At a robot's shoulder a servo drives a strain wave gear directly, on one axis. Design what joins the two inside the arm. Datum: that axis and the gear's back face.

- Gear: 107 mm across, recess 78 × 2 mm in its back, ten M5 screws on a 96 mm circle. Its input hub stands 3 mm out toward the motor.
- Motor: spigot 50 × 2.5, four M4 screws on a 70 mm circle through a 6 mm flange, 78 mm across its corners. Its 14 mm shaft is keyed rigidly into the hub.
- Arm: a bulkhead with an 86 mm bore and threads for the gear's M5 screws, inside a 108 mm bore. The motor comes in through the 86.

The gear's housing passes 137 N m to the bulkhead at peak, and the motor reacts with up to 3.8 N m. The gear's grease may reach the motor's sealed shaft, but mustn't leak outward along the gear's back face. Keep the stack short, since it sets the robot's width. 800 a year.

The rigid shaft makes centring the main task: gear and motor must share one axis within hundredths. A turned ring in 6061-T6 can do that, with the gear's spigot and the motor's bore cut in one clamping.

The spigot is 77.98 mm, 0.02 under the gear's recess, and the motor bore is 50 mm. On the arm's side a ring of 85.95 mm enters the bulkhead by 3 mm. It is hollowed to 80 mm, so the motor's corners pass inside it.

The plate between gear and motor is 6 mm. The input hub takes 3 of that and the motor's spigot 2.5, which leaves 0.5 mm free.

The gear's ten M5 screws pass through and clamp the ring to the bulkhead, so the 137 N m goes across by friction. The motor's M4 threads run through 7.8 mm of metal, enough for aluminium. A groove 1.2 mm deep in the gear's side holds a 1.5 mm O-ring against the grease. The motor's joint and its through threads lie inside that O-ring, so the motor's face takes liquid gasket and its screws take thread locker.

The part in CadQuery (millimetres):

```python
"""J2 adapter. Centres the motor, at z = 0, in the recess of the J2 gear, and both in the arm's bulkhead."""

import cadquery as cq

LEAD = 0.5  # lead-in chamfer
WIDE_PLAY = 0.05
FINE_PLAY = 0.02
CLEAR = {3: 3.4, 4: 4.5, 5: 5.5, 10: 11}
CORD, CORD_ROOM = 1.5, 1.2  # O-rings, free and squeezed
GEAR_OD, GEAR_PCD, GEAR_COUNT, GEAR_SCREW = 107, 96, 10, 5
J2_PILOT = (78, 2)
MOTOR_PILOT, MOTOR_PCD, MOTOR_SCREW = 50, 70, 4
ADAPTER_T = 6
ADAPTER_RING = 80
ADAPTER_SPIGOT = (86, 80, 3)

rim, pilot, nose = GEAR_OD - 0.3, J2_PILOT[0] - FINE_PLAY, ADAPTER_T + J2_PILOT[1] - 0.2
d, room, deep = ADAPTER_SPIGOT

flange = cq.Workplane("XY").circle(rim / 2).extrude(ADAPTER_T).faces("|Z").edges().chamfer(LEAD)
boss = cq.Workplane("XY").circle(pilot / 2).extrude(nose).faces(">Z").edges().chamfer(LEAD)
spigot = (
    cq.Workplane("XY")
    .circle((d - WIDE_PLAY) / 2)
    .circle(room / 2)
    .extrude(-deep)
    .faces("<Z")
    .edges()
    .chamfer(LEAD)
)

# motor pilot bore
adapter = (
    flange.union(boss)
    .union(spigot)
    .faces(">Z")
    .workplane(origin=(0, 0, 0))
    .hole(MOTOR_PILOT)
    .edges(cq.selectors.RadiusNthSelector(0))
    .chamfer(LEAD)
)

# O-ring
groove = (
    cq.Workplane("XY", origin=(0, 0, ADAPTER_T))
    .circle((ADAPTER_RING + CORD + 2.5) / 2)
    .circle((ADAPTER_RING + CORD - 2.5) / 2)
    .extrude(-CORD_ROOM)
)
adapter = adapter.cut(groove)

# gear screws
adapter = (
    adapter.faces(">Z")
    .workplane(origin=(0, 0, 0))
    .polarArray(GEAR_PCD / 2, 0, 360, GEAR_COUNT)
    .hole(CLEAR[GEAR_SCREW])
)

# motor screws
adapter = (
    adapter.faces(">Z")
    .workplane(origin=(0, 0, 0))
    .polarArray(MOTOR_PCD / 2, 45, 360, 4)
    .hole(MOTOR_SCREW)
)

result = adapter
```
